- Upright border of a driverless truck's bumper. It backs a pressure-sensitive rubber edge that stops the truck on contact.
- Datum: middle of the front edge of the bumper's floor plate, at its underside; y toward the truck.
- Floor plate: steel, 6 mm thick. Its edge runs from (447.5, 524.5) to (447.5, 141), (182, 0) and on in mirror image, with corners rounded to 57.5 mm.
- Rubber edge: self-adhesive, 28 mm high and 22 mm deep, level with the plate's underside. It needs smooth, unbroken backing over its full height.
- The edge's 5 mm lead goes inward at x = 45, z = 16.
- A push of 500 N on 100 mm of length, at the top, must not bend it visibly.
- Floor dust, wet mopping. 120 a year.

The rubber edge asks for a band 28 mm high that follows the floor plate without a step. One piece of flat bar, 28 x 5 mm in S235, does this in a length of about 1,725 mm. Joined strips would leave seams under the adhesive.

The bar is bent the easy way, over its 5 mm side, in four bends of 62, 28, 28 and 62°. Its inner radius of 57.5 mm matches the plate's corners. The outer skin stretches by 2.5 / 60 = 4 %, which mild steel takes cold.

It stands against the plate's edge with its lower side flush, and is welded from inside, so the outer face stays clean. That leaves 22 mm standing free. The 500 N push at the top gives 500 x 22 / 417 = 26 MPa, and a bend of about 0.01 mm.

A single 6 mm hole passes the lead. The rim is painted together with the floor plate.

The model, in build123d:

```python
"""Bumper rim.

y is counted from the truck's load axle, so the brief's datum lies at (0, -1409.5, 0).
"""

import math
from build123d import *

PLATE = 20
BULKHEAD_Y = -868
FRONT_Y = BULKHEAD_Y - PLATE
PAN_Z = 40
PAN_T = 6
BUMPER_X, BUMPER_NOSE, BUMPER_CORNER, BUMPER_ANGLE, BUMPER_R = 450, -1412, -1270, 28, 60
BUMPER_FLAT = BUMPER_X - (BUMPER_CORNER - BUMPER_NOSE) / math.tan(math.radians(BUMPER_ANGLE))
RIM_T = 5
RIM_H = 28
EDGE_LEAD_X, EDGE_LEAD_Z = 45, 50
Y = Vector(0, 1, 0)
Z = Vector(0, 0, 1)
ON_BASE = (Align.CENTER, Align.CENTER, Align.MIN)
CUT = Mode.SUBTRACT


def both_sides(half):
    return [*half, *[(-x, y) for x, y in reversed(half) if x]]


def facing(at, way):
    return Plane(at, z_dir=way).location


def pegs(d, length, spots, way=Z, mode=Mode.ADD):
    with Locations(*[facing(p, way) for p in spots]):
        Cylinder(d / 2, length, align=ON_BASE, mode=mode)


def holes(d, depth, spots, way=-Z):
    pegs(d, depth, spots, way, CUT)


def parallel(points, by):
    """An open line of straights, moved to its right."""
    ways = [(Vector(b) - Vector(a)).normalized() for a, b in zip(points, points[1:])]
    rights = [Vector(w.Y, -w.X) for w in ways]
    moves = [(a + b) / (1 + a.dot(b)) for a, b in zip([rights[0], *rights], [*rights, rights[-1]])]
    return [(p[0] + by * m.X, p[1] + by * m.Y) for p, m in zip(points, moves)]


def folded(inside, t, radius):
    """The section of a bent sheet: its inner line runs anticlockwise, and the metal lies outside it."""
    outside = parallel(inside, t)
    with BuildSketch() as section:
        with BuildLine():
            FilletPolyline(*inside, radius=radius)
            FilletPolyline(*outside, radius=radius + t)
            Line(inside[0], outside[0])
            Line(inside[-1], outside[-1])
        make_face()
    return section.sketch


def bumper_line(out=0):
    """The middle of the rim, anticlockwise."""
    half = [(BUMPER_X, FRONT_Y + 3), (BUMPER_X, BUMPER_CORNER), (BUMPER_FLAT, BUMPER_NOSE)]
    return parallel(both_sides(half)[::-1], out)


def bumper_band(inner, outer):
    return folded(bumper_line(inner), outer - inner, BUMPER_R + inner)


with BuildPart() as rim:
    extrude(bumper_band(-RIM_T / 2, RIM_T / 2), RIM_H)
    holes(6, RIM_T, [(EDGE_LEAD_X, BUMPER_NOSE - RIM_T / 2, EDGE_LEAD_Z - PAN_Z + PAN_T)], Y)

result = rim.part
```
